The centre module of a pipe robot has two halves that turn against each other. Design the hood over the front half; it keeps drips and knocks off the joint and the wires inside.

Datum: y on the roll axis, z up, the front wheel toward −y.
- It lowers onto a metal flange, x ±25.2, top at z 13.5, from y −7.8 to −5.4. The flange's upper corners are bevelled, from x ±25.2, z 12.5 to x ±24, z 13.5. The flange has two 2.1 mm holes at x ±20, z 7, countersunk on the +y side.
- A bracket, x −14 to 12.7 and z ±11, comes in from −y and ends at y −8.
- Four M2 screws at x ±6, z ±10.7 are driven from −y with the hood in place.
- The other half starts at y −2.6 and turns ±165°. Its stop lug reaches further, to y −5, and sweeps a radius of 19.
- Pipe wall: stay within 45 mm of a line 27 mm above the roll axis.

Ten a year, without moulds.

Only knocks and drips load this hood, and ten a year rule out a mould, so it is printed in resin and painted, with 1.6 mm walls. Only the lowest 3.5 mm of the end wall is thinner: a step outside leaves 0.9 mm there.

The section is open below, so it drops over the flange with 0.2 mm on each side, and open toward the joint. It ends at y −3, 0.4 mm from the turning half. The roof is 21.4 mm above the axis inside, clear of the lug's 19 mm.

Two 4.6 mm posts stand against the flange's back. Screws from the joint side bite into their 1.6 mm pilot holes, which stop 1.2 mm short of the outside, so no screw shows.

A notch 27.8 mm wide, up to z 12, passes the bracket with at least 0.5 mm at its sides and 1 mm above. Two 5 mm driver ways scallop its upper edge for the upper M2 screws. The lower two lie below the hood's edge. The roof has no vent: even one of 7 × 3.5 mm would let in the drips that the hood is there to stop, and the open underside airs it.

The model, in CadQuery:

```python
"""Front cover."""

import cadquery as cq

NOSE_X = (-14.6, 13.2)
CENTRE_W, CENTRE_Z, CENTRE_WALL = 27, (-7, 23), 1.6
FRONT_COVER_Y = (-17, -3)
CENTRE_POSTS = [(-20, 7), (20, 7)]
BRACKET_H = 11
ROLL_FLANGE_BACK = -7.8
ROLL_SCREWS = [(x, z) for x in (-6, 6) for z in (-10.7, 10.7)]
PILOT_D = 1.6


def discs(d, centres, ys):
    """Cylinders along Y at centres (x, z)."""
    return cq.Workplane("XZ", origin=(0, ys[0], 0)).pushPoints(centres).circle(d / 2).extrude(ys[0] - ys[1])


def block(xs, ys, zs):
    size = [high - low for low, high in (xs, ys, zs)]
    return cq.Workplane("XY").box(*size, centered=False).translate((xs[0], ys[0], zs[0]))


def centre_section(ys, wall=0):
    w, (low, top) = CENTRE_W - wall, (CENTRE_Z[0], CENTRE_Z[1] - wall)
    right = [(w, low), (w, 13.5 - 0.45 * wall), (16 - 0.4 * wall, top)]
    section = (
        cq.Sketch()
        .polygon([*right, *[(-x, z) for x, z in right[::-1]], right[0]])
        .vertices(">>Y[-2]")
        .fillet(3 - wall)
        .reset()
        .vertices(">Y")
        .fillet(7 - wall)
        .reset()
    )
    return cq.Workplane("XZ", origin=(0, ys[0], 0)).placeSketch(section).extrude(ys[0] - ys[1])


def centre_cover(ys, posts):
    """A hood, open below and toward the roll joint, with a notch for the bracket."""
    return (
        centre_section(ys)
        .cut(centre_section((ys[0] + CENTRE_WALL, ys[1]), CENTRE_WALL))
        .cut(block(NOSE_X, (ys[0], ROLL_FLANGE_BACK), (CENTRE_Z[0], BRACKET_H + 1)))
        .union(discs(4.6, posts, (ys[0] + 1, ROLL_FLANGE_BACK)))
    )


result = (
    centre_cover(FRONT_COVER_Y, CENTRE_POSTS)
    .cut(discs(PILOT_D, CENTRE_POSTS, (FRONT_COVER_Y[0] + 1.2, ROLL_FLANGE_BACK)))
    .cut(block((-CENTRE_W, CENTRE_W), (FRONT_COVER_Y[0], FRONT_COVER_Y[0] + 0.7), (CENTRE_Z[0], CENTRE_Z[0] + 3.5)))
    .cut(discs(5, [at for at in ROLL_SCREWS if at[1] > 0], (FRONT_COVER_Y[0], ROLL_FLANGE_BACK)))  # driver ways for the upper two M2 screws
)
```
